- Keeps dust from falling out of a robot's dust box when the fan stops or the box is carried upright.
- Datum: hinge line, level, at the middle of the inlet; distances are measured down and sideways from it.
- Inlet in the box's front wall: 59 mm wide, from 4.9 to 20.4 mm below the hinge line.
- The wall's inner face is 1.1 mm in front of the hinge line at its height, and 0.85 mm in front 22 mm lower.
- Two ribs, from 32 to 34.4 mm each side of the middle, have upright slots 2.1 mm wide, with floors 0.95 mm below the line. The box's upper half closes them 1.1 mm above it.
- The box's floor is 28.9 mm below the line.
- Air enters from the front and must swing it up to 80 degrees. Suction is up to 4,500 Pa.
- Dust, hair; rinsed with water.
- Yearly need: 200,000.

Gravity can do the closing, so there is no spring. The flap is one ABS moulding: a plate about 1 mm thick with a 1.8 mm pin at each end, dropped into the slots before the box is closed.

The plate is 62.8 mm wide and hangs 22.4 mm down. It overlaps the inlet by about 2 mm at the sides and below. Its front face lies 0.85 mm ahead of the hinge line, where it just meets the drafted wall at its lower edge. Hanging free, it stays some 0.6 mm off, since its weight lies 0.3 mm ahead of the pins.

It weighs about 1.7 g. To hold it level takes 0.0165 N x 10.3 mm = 0.17 N mm. Air on the inlet's 915 mm² acts 12.7 mm below the hinge, so some 15 Pa across the flap matches that, next to nothing for the fan.

The mould parts through the pins, so they need no slides.

CAD program (FreeCAD, mm):

```python
"""Inlet flap."""

import FreeCAD as App
import Part
from FreeCAD import Vector

INLET_Z0 = 27.5
FLAP_PIN = (-49.5, 47.9)
FLAP_PIN_D = 1.8
FLAP_RIB = (32, 34.4)


def make_inlet_flap():
    """Hangs inside the inlet: the air lifts it, and it falls shut when the fan stops. Its origin is on its pins."""
    half, r = FLAP_RIB[0] - 0.6, FLAP_PIN_D / 2
    z0 = INLET_Z0 - 2 - FLAP_PIN[1]
    flap = Part.makeBox(r - 0.05 + 0.2, 2 * half, -z0, Vector(-0.2, -half, z0))
    pins = Part.makeCylinder(r, 2 * FLAP_RIB[1], Vector(0, -FLAP_RIB[1], 0), Vector(0, 1, 0))
    return flap.fuse(pins).removeSplitter()


result = make_inlet_flap()
Part.show(result)
```
